- Purpose: join the foot of a lifter's arm to the tilting linkage. One sits on each side of the arm.
- Datum: the centre of the arm's sawn foot, x forward, z up. The arm is 50 mm square tube with 9 mm corners, standing upward from there.
- At x 61.2, z 38.7 a round steel tube of 35 mm diameter passes through both cheeks and must be fixed to them.
- At x 18.2, z −40.5 each cheek holds a bush of 23 mm outside diameter, with a 1.5 mm flange on the outer face, for a 20 mm pin.
- Swinging struts pass 14 mm off the arm's side faces.
- Loads for the pair: 15 kN at the tube, 12 kN at the pin, and 1.27 kN m into the arm.
- Outdoors. 600 needed yearly.

The struts leave 14 mm beside the arm. A 12 mm plate and the bush's 1.5 mm flange fill that with 0.5 mm to spare, so 12 mm is the thickest stock plate that fits. Rolled plate can come more than 0.5 mm over its size, so after welding the outer faces are spot-faced to 32 mm diameter round the bush seats, 74 mm apart across the pair. S355 welds readily to the arm.

The outline is drawn taut round the two pivots and the lap. A 24 mm radius leaves 12.5 mm of steel round the bush and 6.3 mm round the tube's 35.4 mm hole, where the tube is welded in.

The lap is 66 mm high and stops 10 mm short of the arm's back face, which leaves a ledge for a 6 mm fillet. Only 1 mm of it is flat before the tube's 9 mm corner begins, and along the front the cheek lies over the other corner, where the weld fills a groove. Both runs must be built up to the full throat. Half of 1.27 kN m on a weld round 40 × 66 mm, with a 4.2 mm throat, gives about 30 MPa.

The cheek is laser cut and tumbled. The bush seats are finished in line through both cheeks after welding. A hole cut at the final 23 mm would leave nothing to bore, so it is cut at 21 mm, which leaves 1 mm all round. It is then bored to 23 H7, with a 0.5 mm chamfer on the outer face for the bush.

The model, in CadQuery:

```python
"""Foot cheek. Both cheeks are alike. Drawn flat, with x forward and y up; the centre of the arm's foot lies at x -175, y 175."""

import math
import cadquery as cq

BAR = 50
BAR_X = -175
BAR_LOW = 175
CHEEK_T, CHEEK_R, CHEEK_LAND, CHEEK_LAP, CHEEK_CORNER = 12, 24, 10, 66, 6  # lapped on the bar's sides, with a ledge for the 6 mm weld
BOSS_D = 35
BOSS_PLAY = 0.4
LINK_PIVOT, LINK_L, LINK_ANGLE = (66, 126), 200, 154
STRUT_PIVOT, STRUT_L, STRUT_ANGLE = (32, 156), 190, 186.5
BUSH_D = 23
BUSH_STOCK = 2  # on the hole's diameter: the seats are bored in line through both cheeks after welding


def polar(r, angle):
    return r * math.cos(math.radians(angle)), r * math.sin(math.radians(angle))


def beyond(point, r, angle):
    return tuple(a + b for a, b in zip(point, polar(r, angle)))


def facing(first, second):
    """The angle that a line faces which runs anticlockwise round two circles, (centre, radius), from the first to the second."""
    (a, ra), (b, rb) = first, second
    return math.degrees(math.atan2(b[1] - a[1], b[0] - a[0]) - math.acos((ra - rb) / math.dist(a, b)))


def belt(*circles):
    """The outline that is drawn taut round these circles, (centre, radius), listed anticlockwise."""
    runs = []
    for (a, ra), (b, rb) in zip(circles, circles[1:] + circles[:1]):
        out = facing((a, ra), (b, rb))
        runs.append((beyond(a, ra, out), beyond(b, rb, out), out))
    outline = cq.Workplane("XY").moveTo(*runs[-1][1])
    for (centre, r), (start, end, out), (_, _, before) in zip(circles, runs, runs[-1:] + runs):
        middle = beyond(centre, r, before + (out - before) % 360 / 2)
        outline = outline.threePointArc(middle, start).lineTo(*end)
    return outline.close()


LINK_END, STRUT_END = beyond(LINK_PIVOT, LINK_L, LINK_ANGLE), beyond(STRUT_PIVOT, STRUT_L, STRUT_ANGLE)

back = BAR_X - BAR / 2 + CHEEK_LAND + CHEEK_CORNER
outline = belt((STRUT_END, CHEEK_R), (LINK_END, CHEEK_R), ((back, BAR_LOW + CHEEK_LAP - CHEEK_CORNER), CHEEK_CORNER), ((back, BAR_LOW), CHEEK_CORNER))
cheek = (
    outline
    .moveTo(*STRUT_END).circle((BUSH_D - BUSH_STOCK) / 2)
    .moveTo(*LINK_END).circle((BOSS_D + BOSS_PLAY) / 2)
    .extrude(CHEEK_T)
)

result = cheek
```
